At each end of a stator stack, an insulator must keep eight coils off the iron, the rotor and the screws; 6,000 are needed a year. From the motor's axis, the poles are 8 mm wide, 45° apart, with shoes backed at 27 mm and slots ending at 33.3 mm. Each coil has 36 turns of 0.8 mm wire, wound on the spot, in a bundle 5.5 mm thick. Slot liners add 0.5 mm to each side of the pole. The shoes are 13.8 mm wide; after winding, a plastic wedge slides along each slot's mouth, in rebates 0.5 mm deep and 0.8 mm wide in the shoes' back corners, and ends 5 mm past the stack. On a 36 mm radius the stack has eight 4.5 mm holes: M4 screws use those at 45°, 135°, 225° and 315°, a dowel the one at 180°, and those at 0°, 90° and 270° are free. The rotor is 50 mm across. There is room up to 10 mm from the stack's face and 80 mm across. At one end, where the room narrows to 77 mm across from 4.5 mm off the stack, a ring-shaped circuit board must be screwed on above the coils. The winding may reach 120 °C.

Glass-filled PA6 of flame class V0 stands the heat and the wire's tension, and moulding forms all the guides in one piece. The same part serves both ends.

A 1.5 mm plate covers the iron, with a 51 mm bore that clears the rotor by 0.5 mm. Over each pole a crown 9 mm wide, with 1.5 mm radii, bends the wire without a sharp corner. The coil then stands 1.5 + 1.5 + 5.5 = 8.5 mm off the stack. Fences 1.2 mm thick, but 0.95 mm where the outer ones step in round a screw, rise to 9.5 mm on both sides of it, so no turn can slip towards the rotor or the screws. They have 0.5° of draft and rounded roots behind.

Three 4.35 mm pegs enter the free holes and set the angle; they are cored to avoid thick plastic. Above them, posts with 1.75 mm holes take tapping screws for the circuit board. Notches in the rim pass the four screws and the dowel.

CAD program (FreeCAD, mm):

```python
"""End insulator. Covers the stack's end (z = 0). Crowns round the turns' corners; fences keep them off the rotor and the screws, and carry the board."""

import math
import FreeCAD as App
import Part
from FreeCAD import Vector

ROTOR_D, AIR_GAP = 50, 0.1
BORE_D = ROTOR_D + 2 * AIR_GAP
POLES = 8
POLE_PITCH = 360 / POLES
POLE_W, SHOE_W = 8, 13.8
SHOE_BACK, SLOT_BACK, SLOT_R = 27, 33.3, 0.8    # along a pole, from the axis
BOLT_R = 36
BOLTS = 4
BOLT_ANGLE = 45
BOLT_HOLE = 4.5
DOWEL_ANGLE = 180
LINER_T = 0.5
WEDGE_T = 0.5
WEDGE_LEDGE = 0.8
INSULATOR_D, INSULATOR_BORE, INSULATOR_T = 78.6, 51, 1.5
CROWN_R, COIL_T = 1.5, 5.5                      # the turns bend over a crown on each end of the pole
COIL_WINDOW = POLE_W + 2 * LINER_T
FENCE_T, FENCE_H, FENCE_R, FENCE_DRAFT = 1.2, CROWN_R + COIL_T + 1, 0.5, 0.5
PEG_D, PEG_L, PEG_CORE, PEG_ANGLES = 4.35, 2.5, 2, (0, 90, 270)
POST_R = 35.2
POST_D = 4.6
POST_HOLE = 1.75
POST_DEPTH = 6.5
Z = Vector(0, 0, 1)


def lean(height, degrees):
    return height * math.tan(math.radians(degrees))


def polar(r, degrees, *z):
    return (r * math.cos(math.radians(degrees)), r * math.sin(math.radians(degrees)), *z)


def turned(shape, degrees):
    """A copy of the shape, turned about the axis."""
    return shape.rotated(Vector(0, 0, 0), Z, degrees)


def polygon(points):
    return Part.Face(Part.makePolygon([*points, points[0]]))


def fence(corners):
    """A fence on corners (x, y), counterclockwise. It leans in on every side, round a cone at each inside corner."""
    inset = lean(FENCE_H, FENCE_DRAFT)
    foot = [Vector(x, y, INSULATOR_T) for x, y in corners]
    faces, ends, arcs, rim = [polygon(foot)], [], {}, []
    for k, corner in enumerate(foot):
        top = corner + Z * FENCE_H
        before = Z.cross(corner - foot[k - 1]).normalize()
        after = Z.cross(foot[(k + 1) % len(foot)] - corner).normalize()
        if before.cross(after).z > 0:
            start = end = top + (before + after) * (inset / (1 + before.dot(after)))
        else:
            start, end = top + before * inset, top + after * inset
            middle = top + (before + after).normalize() * inset
            arcs[k] = Part.Arc(start, middle, end).toShape()
            side = Part.LineSegment(corner, end).toShape()
            faces.append(side.revolve(corner, Z, math.degrees(after.getAngle(before))))
        ends.append((start, end))
    for k in range(len(foot)):
        start, end = ends[k - 1][1], ends[k][0]
        rim.append(Part.LineSegment(start, end).toShape())
        if k in arcs:
            rim.append(arcs[k])
        faces.append(polygon([foot[k - 1], foot[k], end, start]))
    faces.append(Part.Face(Part.Wire(rim)))
    return Part.Solid(Part.Shell(faces))


BOLT_ANGLES = [BOLT_ANGLE + 360 / BOLTS * k for k in range(BOLTS)]


def across_slot(corners):
    """The same corners on the next pole, in the opposite order."""
    return [(*polar(math.hypot(x, y), POLE_PITCH - math.degrees(math.atan2(y, x))), *radius) for x, y, *radius in corners[::-1]]


WEDGE_SEAT, WEDGE_EDGE = SHOE_BACK - WEDGE_T, SHOE_W / 2 - WEDGE_LEDGE
HALF_SLOT = [(BORE_D / 2 - 3, SHOE_W / 2), (WEDGE_SEAT, SHOE_W / 2), (WEDGE_SEAT, WEDGE_EDGE), (SHOE_BACK, WEDGE_EDGE), (SHOE_BACK, POLE_W / 2, SLOT_R), (SLOT_BACK, POLE_W / 2, SLOT_R)]
SLOT = [*HALF_SLOT, (SLOT_BACK, lean(SLOT_BACK, POLE_PITCH / 2), SLOT_R), *across_slot(HALF_SLOT)]      # between the pole on +x and the next

# plate
slot = polygon([Vector(c[0], c[1], 0) for c in SLOT]).extrude(Z * INSULATOR_T)
rounded = [Vector(c[0], c[1], INSULATOR_T / 2) for c in SLOT if len(c) == 3]
slot = slot.makeFillet(SLOT_R, [e for e in slot.Edges if any(e.CenterOfMass.distanceToPoint(p) < 0.01 for p in rounded)])

notch_r = (BOLT_HOLE - 0.1) / 2
notch_end = BOLT_R + BOLT_HOLE
notch = Part.Face(Part.Wire([
    Part.Arc(Vector(BOLT_R, notch_r, 0), Vector(BOLT_R - notch_r, 0, 0), Vector(BOLT_R, -notch_r, 0)).toShape(),
    *Part.makePolygon([
        Vector(BOLT_R, -notch_r, 0),
        Vector(notch_end, -notch_r, 0),
        Vector(notch_end, notch_r, 0),
        Vector(BOLT_R, notch_r, 0),
    ]).Edges,
])).extrude(Z * INSULATOR_T)

# the seams of the rim and the bore fall in a notch and a slot
disc = turned(Part.makeCylinder(INSULATOR_D / 2, INSULATOR_T), BOLT_ANGLE)
bore = turned(Part.makeCylinder(INSULATOR_BORE / 2, INSULATOR_T), POLE_PITCH / 2)
insulator = disc.cut([
    bore,
    *[turned(slot, POLE_PITCH * k) for k in range(POLES)],
    *[turned(notch, a) for a in (*BOLT_ANGLES, DOWEL_ANGLE)],     # notches for screws and dowel
])

# fences
near, back, half = SLOT_BACK - LINER_T, SLOT_BACK + FENCE_T, COIL_WINDOW / 2 + COIL_T
half_fence = [(near, 2), (SLOT_BACK, 3), (SLOT_BACK, half), (back, half), (back, 2), (BOLT_R - BOLT_HOLE / 2, 1)]      # it steps in round a screw
outer_fence = fence([*[(x, -y) for x, y in half_fence[::-1]], *half_fence][::-1])
front, side = SHOE_BACK - FENCE_T, WEDGE_EDGE - 0.2
inner_fence = fence([(front, -side), (SHOE_BACK, -side), (SHOE_BACK, side), (front, side)])
insulator = insulator.multiFuse([turned(f, POLE_PITCH * k) for f in (inner_fence, outer_fence) for k in range(POLES)]).removeSplitter()

for behind, radius in ((back, FENCE_R), (front, FENCE_R / 2)):
    roots = [
        e for e in insulator.Edges
        if len(e.Vertexes) == 2
        and all(abs(v.Z - INSULATOR_T) < 0.01 for v in e.Vertexes)
        and isinstance(e.Curve, Part.Line)
    ]
    insulator = insulator.makeFillet(radius, [
        e for e in roots
        if abs(abs(e.CenterOfMass.cross(e.tangentAt(e.FirstParameter)).z) - behind) < 0.01
    ])

# crowns
crown_x = SHOE_BACK - FENCE_T / 2
edge, flat = COIL_WINDOW / 2, COIL_WINDOW / 2 - CROWN_R
bend = CROWN_R * math.sqrt(0.5)
foot_left, foot_right = Vector(crown_x, -edge, INSULATOR_T), Vector(crown_x, edge, INSULATOR_T)
top_left, top_right = Vector(crown_x, -flat, INSULATOR_T + CROWN_R), Vector(crown_x, flat, INSULATOR_T + CROWN_R)
crown = Part.Face(Part.Wire([
    Part.LineSegment(foot_left, foot_right).toShape(),
    Part.Arc(foot_right, Vector(crown_x, flat + bend, INSULATOR_T + bend), top_right).toShape(),
    Part.LineSegment(top_right, top_left).toShape(),
    Part.Arc(top_left, Vector(crown_x, -flat - bend, INSULATOR_T + bend), foot_left).toShape(),
])).extrude(Vector(SLOT_BACK - SHOE_BACK + FENCE_T * 3 / 4, 0, 0))
insulator = insulator.multiFuse([turned(crown, POLE_PITCH * k) for k in range(POLES)]).removeSplitter()

# pegs
pegs = [Part.makeCone(PEG_D / 2 - lean(PEG_L, 1), PEG_D / 2, PEG_L, Vector(*polar(BOLT_R, a, -PEG_L))) for a in PEG_ANGLES]
insulator = insulator.multiFuse(pegs).removeSplitter()
insulator = insulator.makeChamfer(0.4, [e for e in insulator.Edges if all(v.Z < -PEG_L + 0.01 for v in e.Vertexes)])
cores = [Part.makeCone(PEG_CORE / 2, PEG_CORE / 2 - lean(PEG_L + 1, 1), PEG_L + 1, Vector(*polar(BOLT_R, a, -PEG_L))) for a in PEG_ANGLES]
insulator = insulator.cut(cores)

# posts, each with its seam towards the axis, inside the fence
post = Part.makeCone(POST_D / 2, POST_D / 2 - lean(FENCE_H, FENCE_DRAFT), FENCE_H, Vector(-POST_R, 0, INSULATOR_T))
insulator = insulator.multiFuse([turned(post, a + 180) for a in PEG_ANGLES]).removeSplitter()
holes = [
    Part.makeCone(POST_HOLE / 2 - lean(POST_DEPTH, FENCE_DRAFT), POST_HOLE / 2, POST_DEPTH, Vector(*polar(POST_R, a, INSULATOR_T + FENCE_H - POST_DEPTH)))
    for a in PEG_ANGLES
]
insulator = insulator.cut(holes)

result = insulator
Part.show(result)
```
